- Job: part two battery packs in a flat rack case, and keep the case floor from sagging between its sides.
- Datum: middle of the case's lower front edge; x right, y back, z up.
- Floor top z 1.2, cover underside z 85.3. Flush M3 screws come through both at x -8, y 55, 167.5 and 280.
- A steel bulkhead stands across the case, front face y 294.
- The packs' sides run at x ±1.5. Their decks lie 4.3 above the floor and 10.8 below the cover, on feet at x ±22. At the rear the packs have rims below z 19.5 and above z 64.5; between these, near x 0, the left pack ends at y 292.4.
- The door's flanges reach back to y 38.
- Load: half the weight of two 7.5 kg packs, about 75 N, along the floor's middle.
- Dry indoor air; 4,000 a year.

The floor is thin and wide, so it needs a deep web that ties it to the cover. I make a channel from 1.2 mm galvanised steel: a web 84.1 mm high, centred on x 0, with a flange at top and bottom. The web leaves each pack 0.9 mm.

Both flanges turn left and reach x -14, short of the pack's feet at -22. Each has three drawn collars tapped M3. They stand 2.3 mm above the floor, under a deck at 4.3 mm, so the pack slides over them.

The web starts at y 42, behind the door's flanges. At the rear a tab bends against the bulkhead for spot welds, so that the beam is held there too. The tab is 38 mm high, from z 24.25 to 62.25, because only between the packs' rims is there room for its thickness.

Punching and three bends suit 4,000 a year without a die of its own.

CAD program (build123d, mm):

```python
"""Divider. Welded to the bulkhead by its tab, it is the web of a beam that carries the middle of the floor."""

from build123d import *

HEIGHT = 86.5
MID = HEIGHT / 2
T = 1.2
BEND_R = 1.2
CORNER = BEND_R + T
DIVIDER_SCREW_X, DIVIDER_SCREW_Y = -8, (55, 167.5, 280)
FLANGE = 14
M3 = 3
COLLAR_H = 1.1
BULKHEAD_Y, BAY_Y, DIVIDER_END, DIVIDER_TAB_H = 294, 42, 287, 38
UNDER = (Align.CENTER, Align.CENTER, Align.MAX)


def top(x, y):
    return Pos(x, y, HEIGHT)


def bottom(x, y):
    return Pos(x, y, 0) * Rot(180, 0, 0)


DIVIDER_TOP, DIVIDER_FOOT = ([face(DIVIDER_SCREW_X, y) for y in DIVIDER_SCREW_Y] for face in (top, bottom))


def across(y):
    """A section plane at y, drawn in (x, z), that extrudes toward the front."""
    return Plane.XZ.offset(-y)


def folded(plane, outside, length):
    """A bent strip, its metal to the left of the line `outside`."""
    with BuildPart() as strip:
        with BuildSketch(plane):
            with BuildLine():
                Polyline(outside)
                offset(amount=T, side=Side.LEFT, kind=Kind.INTERSECTION)
            make_face()
        extrude(amount=length, dir=plane.z_dir)
        for corner in outside[1:-1]:
            for nearest, radius in ((1, BEND_R), (0, CORNER)):
                edges = strip.edges().filter_by(Axis(plane.origin, plane.z_dir))
                fillet(edges.sort_by_distance(plane.from_local_coords(corner))[nearest], radius)
    return strip.part


def holes(places, d, depth=T):
    with Locations(places):
        Cylinder(d / 2, depth, align=UNDER, mode=Mode.SUBTRACT)


def collars(places, below=T):
    """Drawn collars, tapped M3, in the sheet that starts `below` under each place."""
    places = [at * Pos(0, 0, -below) for at in places]
    with Locations(places):
        Cylinder((M3 + T) / 2, T + COLLAR_H, align=UNDER)
    holes(places, M3, T + COLLAR_H)


section = [(-FLANGE, T), (T / 2, T), (T / 2, HEIGHT - T), (-FLANGE, HEIGHT - T)]
tab = [(T / 2, DIVIDER_END), (T / 2, BULKHEAD_Y), (-FLANGE, BULKHEAD_Y)]
with BuildPart() as divider:
    add(folded(across(DIVIDER_END), section, DIVIDER_END - BAY_Y))
    add(folded(Plane.XY.offset(MID - DIVIDER_TAB_H / 2), tab, DIVIDER_TAB_H))
    collars(DIVIDER_TOP + DIVIDER_FOOT)

result = divider.part
```
